Six leads, each 2 mm thick, leave the right side of a test head and must be tied down so that a pull on a plug does not reach the solder joints or the moving coil. The support is fixed to the outer face of an aluminium wall. From the middle of the head's length and its mounting face, the wall has M2.5 threads at 28.4 mm to each side, at heights of 20.3 and 27.3 mm. Three of the leads come out through an opening in the wall, from 17.5 mm ahead of the middle to 1.5 mm behind it, with its top at a height of 27 mm. Cable ties are 2.5 mm wide. The head's width limit, which doesn't count the leads, leaves 27 mm outward from the wall. The shop builds 300 heads a year, indoors.

An angle in thin sheet does this job: a web against the wall and a shelf standing out from it. It is 1 mm S235, laser cut, bent to a 0.8 mm inside radius and nickel plated against rust.

Ears at both ends of the web reach down to the four screws. Over the middle 37 mm the web is only 4.5 mm deep, so it covers just the top 1.5 mm of the lead opening. A 1 mm relief beside each ear keeps the bend from tearing into it.

The shelf is 46 mm long and 9.2 mm wide, with a T-shaped tab reaching 17 mm out, inside the 27 mm allowed.

Six 3 mm holes take the ties, in two groups at 6 mm pitch. Their edges touch the bend line, so they are drilled after bending; holes cut in the flat would be pulled out of round.

CAD program (CadQuery, mm):

```python
"""Cable shelf; origin on the wall's outer face, at the middle of the head's length, level with the shelf's top, which is 30 above the mounting face. x runs outward from the wall, y to the rear, z up."""

import math

import cadquery as cq

CLEAR = {2: 2.4, 2.5: 2.9, 3: 3.4}  # ISO 273 medium
SHELF_Z, SHELF_T, SHELF_BEND_R = 30, 1, 0.8
SHELF_L, SHELF_W = 46, 9.2
SHELF_HOLE, SHELF_HOLE_X, SHELF_HOLE_FIRST, SHELF_HOLE_PITCH, SHELF_HOLES = 3, 3.3, 5.3, 6, 3
NECK_L, NECK_X, TAB_L, TAB_X, TAB_R = 6, 13.3, 10, 17, 0.6
EAR_END, EAR_START, EAR_LOW, EAR_SLOPE_L, EAR_SLOPE_H, EAR_R = 31.8, 23.7, -12.8, 3.3, 1.6, 1
WEB_LOW, ARCH_L, ARCH_LOW = -7.8, 37, -4.5
RELIEF_W, RELIEF_LOW = 1, -2.9  # bend relief beside each ear
SHELF_SCREW_Y = 28.4
SHELF_SCREWS_Z = (20.3, 27.3)
SIDES = (-1, 1)
SHELF_SCREWS = [(s * SHELF_SCREW_Y, z) for s in SIDES for z in SHELF_SCREWS_Z]
SHELF_HOLES_Y = sorted(s * (SHELF_HOLE_FIRST + k * SHELF_HOLE_PITCH) for s in SIDES for k in range(SHELF_HOLES))


def rounded(corners):
    """A face through corners (x, y) or (x, y, radius)."""
    points = [c[:2] for c in corners]
    face = cq.Sketch().polygon([*points, points[0]])
    for corner in corners:
        if len(corner) > 2:
            nearest = cq.selectors.NearestToPointSelector((*corner[:2], 0))
            face = face.reset().vertices(nearest).fillet(corner[2])
    return face.reset()


def mirrored(right):
    """A whole outline from its half on the + side of the first coordinate."""
    return [*right, *[(-c[0], *c[1:]) for c in reversed(right)]]


WEB_HALF = [(ARCH_L / 2, ARCH_LOW, EAR_R), (ARCH_L / 2, WEB_LOW), (EAR_START, WEB_LOW, EAR_R), (EAR_START, EAR_LOW, EAR_R), (EAR_END, EAR_LOW, EAR_R),
            (EAR_END, -EAR_SLOPE_H, EAR_R), (EAR_END - EAR_SLOPE_L, 0, EAR_R), (SHELF_L / 2 + RELIEF_W, 0),
            (SHELF_L / 2 + RELIEF_W, RELIEF_LOW, RELIEF_W / 3), (SHELF_L / 2, RELIEF_LOW, RELIEF_W / 3)]
TOP_HALF = [(SHELF_L / 2, SHELF_W), (NECK_L / 2, SHELF_W, TAB_R), (NECK_L / 2, NECK_X, TAB_R), (TAB_L / 2, NECK_X, TAB_R), (TAB_L / 2, TAB_X, TAB_R)]
BEND_OUT = SHELF_BEND_R + SHELF_T
COS_45 = math.sqrt(0.5)

web = (
    cq.Workplane("YZ")
    .placeSketch(rounded(mirrored([*WEB_HALF, (SHELF_L / 2, -BEND_OUT)])))
    .extrude(SHELF_T)
)

out_mid = BEND_OUT - BEND_OUT * COS_45
in_mid = BEND_OUT - SHELF_BEND_R * COS_45
bend = (
    cq.Workplane("XZ")
    .moveTo(0, -BEND_OUT)
    .threePointArc((out_mid, -out_mid), (BEND_OUT, 0))
    .lineTo(BEND_OUT, -SHELF_T)
    .threePointArc((in_mid, -in_mid), (SHELF_T, -BEND_OUT))
    .close()
    .extrude(SHELF_L / 2, both=True)
)

top = (
    cq.Workplane(cq.Plane(origin=(0, 0, 0), xDir=(0, 1, 0), normal=(0, 0, -1)))
    .placeSketch(rounded(mirrored([(SHELF_L / 2, BEND_OUT), *TOP_HALF])))
    .extrude(SHELF_T)
)

holes = (
    cq.Workplane("XY")
    .pushPoints([(SHELF_HOLE_X, y) for y in SHELF_HOLES_Y])
    .circle(SHELF_HOLE / 2)
    .extrude(SHELF_T, both=True)
)
screws = (
    cq.Workplane("YZ")
    .pushPoints([(y, z - SHELF_Z) for y, z in SHELF_SCREWS])
    .circle(CLEAR[2.5] / 2)
    .extrude(SHELF_T, both=True)
)

result = web.union(bend).union(top).cut(holes).cut(screws)
```
